- Closes the foot of a robot arm from below and carries its controller, so that everything comes out as one unit.
- Datum: the foot's axis and the plate's inner face.
- The foot has a recess 122.6 mm across and 5.5 mm deep. Four M3 screws on a 112 mm circle, the first at 15°, hold the plate in it.
- Inside stand a computer module (12 W) with M3 threads at (0, ±20), and two braking resistors (50 W each) with M3 threads at (±36, ±20).
- A circuit board stands 24 mm above, on four spacers on an 86 mm circle at 45°. Their M3 studs are 5 mm long.
- Nothing may stand below the foot's underside, which rests on a flat plate.
- Load: well under 1 kg. Volume: 300 a year.

Heat and flatness settle this part. The resistors and the computer are screwed flat against it, so it is aluminium, which spreads their heat toward the casting. 5052-H32 sheet is laser cut to a plain disc of 122 mm, then tapped and countersunk.

At 3 mm thick it lies in the recess with 2.5 mm left below it. The spacers' studs are screwed straight into the plate and come out 2 mm on the far side, so they stay 0.5 mm above the foot's underside. The thickness gives them six turns of thread.

The plate's other screws enter from outside with countersunk heads: six for the computer and resistors, four for the foot. The flat plate under the foot covers them all, so the arm comes off that first. With those last four undone and its plugs drawn, the complete controller comes out, and no screw has to be reached from inside.

A plain disc could neither carry the controller nor be held in the foot, so the plate has 14 holes. Four are M3 threads right through on the 86 mm circle. The model draws these at their full 3 mm; they are drilled to 2.5 mm and tapped. The other ten are 3.4 mm holes, countersunk at 90° to 6.7 mm from outside: six at (0, ±20) and (±36, ±20), and four on the 112 mm circle.

The model, in CadQuery:

```python
"""Bottom plate, a disc with 14 screw holes. Its outer face lies at z = 0, and its inner face, the datum, at z = 3."""

import cadquery as cq

BOTTOM_D = 122
BOTTOM_T = 3
BOTTOM_PCD, POWER_BOARD_PCD = 112, 86  # of the foot's screws and of the spacers
RESISTOR_X, UNIT_SCREW_Y = 36, 20  # the computer's screws lie at x = 0

SPACER_THREAD = 3  # drawn at the thread's full diameter
SCREW_HOLE = (3.4, 6.7, 90)  # diameter, countersink's diameter and angle

plate = cq.Workplane("XY").circle(BOTTOM_D / 2).extrude(BOTTOM_T)

# from inside
plate = (
    plate.faces(">Z").workplane(origin=(0, 0, 0))
    .polarArray(POWER_BOARD_PCD / 2, 45, 360, 4)
    .hole(SPACER_THREAD)
)

# from outside, where the workplane's y axis points along -y
plate = (
    plate.faces("<Z").workplane(origin=(0, 0, 0))
    .rarray(RESISTOR_X, 2 * UNIT_SCREW_Y, 3, 2)
    .cskHole(*SCREW_HOLE)
)
plate = (
    plate.faces("<Z").workplane(origin=(0, 0, 0))
    .polarArray(BOTTOM_PCD / 2, -15, 360, 4)
    .cskHole(*SCREW_HOLE)
)

result = plate
```
